- Job: limit the air flowing in and out of one end of a small pneumatic cylinder, so that its 10 mm piston stays below 0.5 m/s.
- Seat: a 2 H7 hole, 1.7 mm deep, at the bottom of an M3 port in an aluminium body. A 0.8 mm passage leads on from the centre of its floor.
- Above the seat, up to 0.5 mm of the port's depth is free before the fitting.
- Air: filtered, 2 to 8 bar, in both directions, 4 cycles a second. Pressure must not push the piece out.
- Quantity: 8,000 a year, fitted with a bench press.

The flow is choked, so the hole's area sets the speed almost regardless of pressure. Air passes at about 200 m/s, referred to its supply density. With a 0.5 mm hole and a flow coefficient of 0.8 the piston makes 200 × 0.196 × 0.8 / 78.5 = 0.4 m/s.

I turn the jet from C360 brass, which cuts cleanly and lets so fine a hole be drilled on the lathe. The hole is 2 mm long, four diameters.

The outside is 2.03 mm, about 0.02 to 0.03 mm over the seat. At 8 bar the air pushes with only 0.8 × 3.1 = 2.5 N, so the press fit needs no glue or thread. The leading end tapers to 1.43 mm over 0.6 mm, which starts it straight at the bottom of the port. At 2 mm long it stands 0.3 mm out of its seat, inside the room allowed.

CAD program (CadQuery, mm):

```python
"""Throttle jet."""

import cadquery as cq

LEAD = 0.3  # lead-in chamfers
JET_D, JET_L, JET_LEAD, THROTTLE_D = 2.03, 2, 0.6, 0.5  # a pressed jet in each port holds the piston to about 0.4 m/s


def half_section(*corners):
    """Half section of a round piece about z, from (diameter, z) corners."""
    return cq.Workplane("XZ").polyline([(d / 2, z) for d, z in corners]).close()


section = half_section((0, 0), (JET_D - 2 * LEAD, 0), (JET_D, JET_LEAD), (JET_D, JET_L), (0, JET_L))
jet = section.revolve(360, (0, 0), (0, 1))
jet = jet.cut(cq.Workplane("XY").circle(THROTTLE_D / 2).extrude(JET_L))

result = jet
```
